A drone's 196 g battery slides in from the tail into a tray, 20,000 a year. The datum is the middle of the latched pack's lower front edge. The pack is 36.6 mm wide below, widens 1° a side, and is 25.3 mm high and 130.5 mm long. A rib under it, 1.4 mm wide and 2 mm deep, runs 6 mm left of centre from 5.5 mm back. The pack must be able to go 0.4 mm past its latched place, against a foam pad 2 mm thick, and no further. Its contacts meet a plug 17 mm wide, 2.5 to 8.5 mm ahead and from +15.5 mm up, soldered to a board above; no force may reach the solder. The tray stands on a board at -3.5 mm, with screws ±14.5 mm across, 24 and 99 mm back. A deck lies on it at +25.6 mm, with screws ±22.2 mm across, 6 and 74 mm back. Hinge pins end 18.8 mm either side of centre, 96 mm back and 11 mm up. The hull's floor passes 2.3 mm under the datum and rises 19° toward the nose. The cells need cooling air.

The tray lies against a lithium battery, so it is moulded in flame-retardant PC-ABS, with 1.3 mm walls. It is open at the top and the tail, which a two-plate mould can form without slides.

Guide ribs near the front and halfway along leave the pack 0.1 mm a side and have sloping lead-ins, so the pack arrives square to its contacts. A gutter in the floor takes the pack's rib with 0.15 mm a side. Two ribs at the front wall stop the pack 0.4 mm beyond its latched place.

The plug sits in a cradle that grows out of the front wall, with only 0.05 mm of play a side at its foot and 0.16 mm at its top. It backs the plug against the push of the pack, but does not keep all of it off the solder joints. The plug must first give by the play, and then leans on the wall at its foot, 3.5 mm below the contacts and 12.8 mm below the board, so about 27% of the push still goes into the joints. Drawing the pack out pulls on them in full, as the cradle is open toward the pack. The tray as drawn thus misses this need: the plug's housing must also be bonded to the board with a bead of epoxy, for which there are 2.7 mm between cradle and board.

The side walls drop almost to the floor from 81 mm back, which leaves room for the hinge pins. They are also low between the guides, and the floor has three windows, so air reaches the pack. Sunk wells take the floor screws, whose heads then lie below the sliding pack.

The part in FreeCAD (millimetres):

```python
"""Battery tray. The brief's datum lies at (0, -31, 20); the tail points to +y and the left side to +x."""

import math
import FreeCAD as App
import Part
from FreeCAD import Vector

THIN = 1.3  # walls
DRAFT = 1.0
BORE_DRAFT = 0.6  # the deck screws' bosses and holes, and the plug's cradle
CORNER_R = 0.6
PLAY = 0.1
BOSS_D, PILOT_D, CLEAR_D, WELL_D = 4.4, 1.75, 2.4, 4.6  # for 2.2 mm thread-forming screws
TAIL_Y = 99.3
BATTERY_W = 36.6
BATTERY_Y = (-31, TAIL_Y + 0.7)
BATTERY_Z = (20, 45.3)
KEY_X, KEY_Y, KEY_W, KEY_H = 6, -25.5, 1.4, 2  # a rib under the pack runs in a gutter; upside down the pack is too high to go in
BAY_PAD = (24, 2, 10)
GUIDES_Y, STOP_RIB_X = (-25, 38), (13.5, 14.7)
OVERPUSH = 0.4  # the pack goes this far past its latched place, so that both hooks spring out before it meets its stop
CONTACT_Z = 39
TRAY_Y, TRAY_WALL_END, TRAY_TOP_Z = (BATTERY_Y[0] - BAY_PAD[1], TAIL_Y - 3), 50, 45.6
TRAY_FLOOR_Z, TRAY_SEAT = BATTERY_Z[0], 1.1
TRAY_GAP, TRAY_WINDOW_X, TRAY_WINDOWS = (-13, 32), (-14, 2), [(0, 28), (33, 61), (75, 90)]
TRAY_SCREWS, DECK_SCREWS = [(14.5, -7), (14.5, 68)], [(22.2, -25), (22.2, 43)]
PLUG_Y = -36.5
CONTACT_W = 17
CONTACT_H = 7
FLIGHT_BOARD_Z = 16.5
FAR = 150


def lean(height, draft=DRAFT):
    return abs(height) * math.tan(math.radians(draft))


def pairs(points):
    """Each point and its twin on the right side."""
    return [(side * x, y) for x, y in points for side in (1, -1)]


def rectangle(x0, x1, y0, y1):
    return [(x0, y0), (x1, y0), (x1, y1), (x0, y1)]


def inset(outline, by):
    """The outline with each side moved inward."""
    ring = [Vector(x, y, 0) for x, y in outline]
    sides = list(zip(ring, ring[1:] + ring[:1]))
    sense = math.copysign(1, sum(a.cross(b).z for a, b in sides))
    normals = [Vector(0, 0, sense).cross(b - a).normalize() for a, b in sides]
    return [p + (m + n) * (by / (1 + m.dot(n))) for p, m, n in zip(ring, normals[-1:] + normals, normals)]


def facet(corners):
    return Part.Face(Part.makePolygon(corners + corners[:1]))


def prism(outline, z0, z1, draft=DRAFT):
    """The outline at z0, narrowing toward z1; a negative draft widens it."""
    low = [Vector(x, y, z0) for x, y in outline]
    high = [p + Vector(0, 0, z1) for p in inset(outline, lean(z1 - z0, draft))]
    facets = [low[::-1], high]
    for a, b, c, d in zip(low, low[1:] + low[:1], high[1:] + high[:1], high):
        facets.append([a, b, c, d])
    return Part.Solid(Part.Shell([facet(corners) for corners in facets]))


def post(d, z0, z1, draft=BORE_DRAFT, at=(0, 0)):
    """A round post of diameter d at z0, narrowing toward z1; a negative draft widens it."""
    base, axis = Vector(at[0], at[1], z0), Vector(0, 0, z1 - z0)
    if draft:
        return Part.makeCone(d / 2, d / 2 - lean(z1 - z0, draft), abs(z1 - z0), base, axis)
    return Part.makeCylinder(d / 2, abs(z1 - z0), base, axis)


def posts(d, z0, z1, places, draft=BORE_DRAFT):
    return [post(d, z0, z1, draft, at) for at in places]


def block(x0, x1, y0, y1, z0, z1):
    return Part.makeBox(x1 - x0, y1 - y0, z1 - z0, Vector(x0, y0, z0))


def across_x(outline, x0=-FAR, x1=FAR):
    """An outline in (y, z), drawn out from x0 to x1."""
    return facet([Vector(x0, y, z) for y, z in outline]).extrude(Vector(x1 - x0, 0, 0))


def across_y(outline, y0=-FAR, y1=FAR):
    """An outline in (x, z), drawn out from y0 to y1."""
    return facet([Vector(x, y0, z) for x, z in outline]).extrude(Vector(0, y1 - y0, 0))


def both_sides(*solids):
    return [twin for solid in solids for twin in (solid, solid.mirror(Vector(0, 0, 0), Vector(1, 0, 0)))]


def below_top(solid):
    """Its edges, but for those round its highest face."""
    top = solid.BoundBox.ZMax
    return [e for e in solid.Edges if e.CenterOfMass.z < top - 1]


def rounded_tub(solid, radius):
    """The solid with all edges rounded but those of its top."""
    return solid.makeFillet(radius, below_top(solid))


def rounded_plate(x0, x1, y0, y1, radius, z0, z1):
    plate = block(x0, x1, y0, y1, z0, z1)
    return plate.makeFillet(radius, [e for e in plate.Edges if e.BoundBox.ZLength > (z1 - z0) / 2])


def keyway(play, y0, y1):
    """The battery's key with play all round."""
    w, low, high = KEY_W / 2 + play, BATTERY_Z[0] - KEY_H - play, BATTERY_Z[0] + 0.5
    return across_y([(KEY_X - w, low), (KEY_X + w, low), (KEY_X + w + lean(high - low, 2), high), (KEY_X - w - lean(high - low, 2), high)], y0, y1)


def tray_body(depth, top):
    w = BATTERY_W / 2 + 0.4 + THIN - depth + lean(depth) - lean(THIN)
    return prism(rectangle(-w, w, TRAY_Y[0] - THIN + depth + lean(THIN - depth), TRAY_Y[1] + 5), TRAY_FLOOR_Z - THIN + depth, top, -DRAFT)


def tray_notches():
    """The side walls are low at the tail, and between the guides, where air passes the pack."""
    return [across_x([(y0 + 1.5, sill), (y1 - 1.5, sill), (y1 + 1, 60), (y0 - 1, 60)]) for y0, y1, sill in ((TRAY_WALL_END, FAR, TRAY_FLOOR_Z + 1.5), (*TRAY_GAP, TRAY_FLOOR_Z + 5))]


def plug_cradle(wall, end_y):
    """The pocket that holds the battery plug and backs it against the pack's push."""
    w = CONTACT_W / 2 + PLAY / 2 + wall
    return prism(rectangle(-w, w, PLUG_Y - 3 - PLAY / 2 - wall, end_y), CONTACT_Z - CONTACT_H / 2 - wall, TRAY_TOP_Z, -BORE_DRAFT)


cups, guide = pairs(TRAY_SCREWS), BATTERY_W / 2 + PLAY

tray = rounded_tub(tray_body(0, TRAY_TOP_Z), CORNER_R + THIN).fuse(plug_cradle(THIN, TRAY_Y[0] - 1)).removeSplitter()
root = [
    e for e in below_top(tray)
    if abs(e.CenterOfMass.x) < CONTACT_W and TRAY_Y[0] - 2 < e.CenterOfMass.y < TRAY_Y[0] and e.CenterOfMass.z > TRAY_FLOOR_Z + 5
]
tray = tray.makeFillet(CORNER_R, root)  # round the cradle's root

bosses = both_sides(*posts(BOSS_D, TRAY_TOP_Z, TRAY_TOP_Z - 6.5, DECK_SCREWS))
tray = tray.fuse(bosses + [keyway(1.1, KEY_Y - 1.5, TRAY_Y[1])]).removeSplitter()
tray = tray.cut([rounded_tub(tray_body(THIN, TRAY_TOP_Z + 1), CORNER_R), plug_cradle(0, TRAY_Y[0] + 1), keyway(0.15, KEY_Y - 0.5, FAR)]).removeSplitter()

chin = across_x([(TRAY_Y[0] - 2, TRAY_FLOOR_Z - 0.2), (TRAY_Y[0] + 1, TRAY_FLOOR_Z - THIN - 0.1), (TRAY_Y[0] - 2, TRAY_FLOOR_Z - THIN - 0.1)])  # clears the hull's rising floor
tray = tray.cut([block(-FAR, FAR, TRAY_Y[1], FAR, 0, FAR), *tray_notches(), chin])
tray = tray.cut([rounded_plate(*TRAY_WINDOW_X, *span, 2, TRAY_FLOOR_Z - THIN, TRAY_FLOOR_Z) for span in TRAY_WINDOWS]).removeSplitter()

guides = [[(guide + 1.1, y - 3), (guide, y - 2), (guide, y + 2), (guide + 1.1, y + 9), (guide + 2.5, y + 9), (guide + 2.5, y - 3)] for y in GUIDES_Y]  # they steer the pack onto the blades
tray = tray.fuse(both_sides(*(prism(rib, TRAY_FLOOR_Z, TRAY_TOP_Z - 1).common(tray_body(THIN / 2, TRAY_TOP_Z)) for rib in guides))).removeSplitter()
tray = tray.fuse(both_sides(prism(rectangle(STOP_RIB_X[0] - 0.3, STOP_RIB_X[1] + 0.3, TRAY_Y[0] - 1, BATTERY_Y[0] - OVERPUSH), TRAY_FLOOR_Z, CONTACT_Z - 3))).removeSplitter()  # the pack's home stop

tray = tray.fuse(posts(WELL_D + 2.2, FLIGHT_BOARD_Z, TRAY_FLOOR_Z - 1, cups, -DRAFT)).removeSplitter()
tray = tray.cut(posts(WELL_D, FLIGHT_BOARD_Z + TRAY_SEAT, TRAY_FLOOR_Z, cups, -DRAFT) + posts(CLEAR_D, FLIGHT_BOARD_Z, TRAY_FLOOR_Z, cups, 0))
tray = tray.cut(posts(PILOT_D, TRAY_TOP_Z, TRAY_TOP_Z - 6.5, pairs(DECK_SCREWS))).removeSplitter()

result = tray
Part.show(result)
```
